Behind a rack drawer's faceplate, this wall closes the box and carries the plate. Heights are from the housing's lower edge, depths from the faceplate's back. The box is 1 mm sheet, 405.6 mm wide outside, floor top 4.3 mm up, sides to 211 mm; its sides' front edges stand 1 mm back, and a coating slot in each, 184 to 202 mm up and 7.5 to 12.5 mm back, stays open. Four M4 studs with 5.5 mm collars come through 185 mm either side, 30 and 195 mm up, and locate the plate sideways only. The plate alone guides a latch in an opening 44 × 37 mm, centred 182.25 mm up, and a lock in a 19.2 mm hole with flats 16.2 mm apart, 54 mm right and 187.5 mm up. A 9 mm latch spring stands 147 mm up, 6.85 mm back, pressing down with 12 N; a socket 11.5 mm wide passes round its support. 3,000 a year.

The spring needs a shelf and the wall needs holes, so I make both from one sheet: 1 mm DC01, punched and lanced on the turret, folded, spot welded to the box and then coated.

The shelf is a tongue 10 mm wide, reaching 11.5 mm back, so the whole end coil stands on it and the socket still passes. With 12 N at 5.85 mm from the wall, its bend sees about 42 MPa.

Side flanges between 25 and 180 mm up fit inside the box and reach 20 mm back, ending below the coating slots. Above and below them the wall runs to full width and butts on the sides' edges, which sets the box's depth and shuts the corners. A third flange lies on the floor.

Latch and lock openings are 0.5 mm larger all round than the faceplate's, so this wall never guides them. The stud holes are upright slots, 7 × 6.2 mm: close to the collars sideways, free in height.

The part in CadQuery (millimetres):

```python
"""Front wall."""

import cadquery as cq

SIDES = (-1, 1)
SLEEVE_T = 1.5
SLEEVE_W = 438
CORNER_R = 1
SLIDE_T = 12.7
SLIDE_GAP = SLIDE_T + 0.5  # on bare metal, so 13.06 once both seats are coated
FACE_T = 2.3
FACE_LOW = 1  # the drawer runs this far above the sleeve's lower edge, clear of the unit below
FLOOR_Z, BOX_TOP = FACE_LOW + FACE_T, 211
BOX_T = 1
PAD_H = 1.5
BOX_W = SLEEVE_W - 2 * (SLEEVE_T + SLIDE_GAP + PAD_H)
CORNER_Z = FLOOR_Z + 3 * BOX_T
LAP = 20  # reach of the welded flanges and of the faceplate's fold under the floor
FOOT_W = 394  # flanges along the end walls
WING_Z = (25, 180)  # side flanges of the front wall; above and below them it laps the sides' edges as their stop
WING_RELIEF = (9, 2)
WING_RELIEFS = [(s * BOX_W / 2, z + way * WING_RELIEF[1] / 2) for s in SIDES for z, way in zip(WING_Z, SIDES)]
STUDS = [(x, z) for x in (-185, 185) for z in (30, 195)]  # welded to the faceplate's back
STUD_SLOT = (7, 6.2)  # upright: the studs' flanges set the faceplate sideways, its fold sets its height
WALL_RELIEF = 0.5  # the front wall stands back from latch and lock, which the faceplate alone locates
LATCH_Z = 187.5
POCKET_W = 39.5
POCKET_H = 22.5
WALL = 2
PLAY = 0.25
STROKE = 5.5
COLLAR_W, COLLAR_TOP = POCKET_W + 2 * WALL, POCKET_H / 2 + WALL
LUG_D = 6.5
LUG_Y = -15
COLLAR_BOTTOM = LUG_Y - LUG_D / 2
CUT_OUT = (COLLAR_W + 2 * PLAY, COLLAR_TOP - COLLAR_BOTTOM + STROKE)
CUT_OUT_Z = LATCH_Z + COLLAR_TOP - CUT_OUT[1] / 2
SPRING_D = 9
SPRING_L = 20
SPRING_TOP = COLLAR_BOTTOM - PLAY - WALL
SEAT_Z, SEAT_W, SEAT_REACH = LATCH_Z + SPRING_TOP - SPRING_L, SPRING_D + 1, 11.5  # the whole end coil stands on the seat
LOCK_X = 54
LOCK_HOLE, LOCK_HOLE_FLAT = 19.2, 16.2  # the standard 3/4 inch hole with two flats


def folded(t, origin, along, lap, reach, inside=1):
    """Section of a bent sheet, from its outer corner along the wall and back; the inside radius is in thicknesses."""
    r = (inside + 1) * t
    plane = cq.Plane(origin, along, cq.Vector(*along).cross(cq.Vector(0, 1, 0)))
    return (
        cq.Workplane(plane)
        .moveTo(lap, 0)
        .lineTo(r, 0)
        .tangentArcPoint((0, r), relative=False)
        .lineTo(0, reach)
        .lineTo(t, reach)
        .lineTo(t, r)
        .tangentArcPoint((r, t), relative=False)
        .lineTo(lap, t)
        .close()
    )


def band(left, right, low, high):
    """A rectangle of the wall's sheet between its four sides."""
    return (
        cq.Workplane("XZ")
        .moveTo((left + right) / 2, (low + high) / 2)
        .rect(right - left, high - low)
        .extrude(-BOX_T)
    )


def front_openings(relief=0):
    """Cut-outs for latch and lock, seen from the front. The latch stops on both ends of the faceplate's."""
    flat = LOCK_HOLE_FLAT / 2 + relief
    lock = (
        cq.Workplane("XZ")
        .moveTo(LOCK_X, LATCH_Z)
        .circle(LOCK_HOLE / 2 + relief)
        .extrude(-BOX_T)
        .intersect(band(LOCK_X - LOCK_HOLE, LOCK_X + LOCK_HOLE, LATCH_Z - flat, LATCH_Z + flat))
    )
    w, h = [size / 2 + relief for size in CUT_OUT]
    latch = band(-w, w, CUT_OUT_Z - h, CUT_OUT_Z + h).edges("|Y").fillet(CORNER_R)
    return lock, latch


t = BOX_T
lock, latch = front_openings(WALL_RELIEF)
wall = (
    band(-BOX_W / 2, BOX_W / 2, CORNER_Z, BOX_TOP)
    .cut(band(-BOX_W / 2, BOX_W / 2, *WING_Z))
    .union(band(3 * t - BOX_W / 2, BOX_W / 2 - 3 * t, *WING_Z))
    .pushPoints(WING_RELIEFS)
    .slot2D(*WING_RELIEF)
    .cutBlind(-t)
    .pushPoints(STUDS)
    .slot2D(*STUD_SLOT, angle=90)
    .cutBlind(-t)
    .cut(band(-SEAT_W / 2, SEAT_W / 2, SEAT_Z - SEAT_REACH, SEAT_Z + t / 4))
    .cut(lock)
    .cut(latch)
)

# side flanges
wing = folded(t, (BOX_W / 2 - t, 0, WING_Z[1]), (-1, 0, 0), 2.5 * t, LAP).extrude(WING_Z[1] - WING_Z[0])
wall = wall.union(wing).union(wing.mirror("YZ"))

# floor flange
wall = wall.union(folded(t, (0, 0, FLOOR_Z + t), (0, 0, 1), 2.5 * t, LAP).extrude(FOOT_W / 2, both=True))

# lanced seat of the latch spring
wall = wall.union(
    folded(t, (0, 0, SEAT_Z - t), (0, 0, 1), 2 * t, SEAT_REACH, inside=0.25).extrude(SEAT_W / 2, both=True)
)

result = wall
```
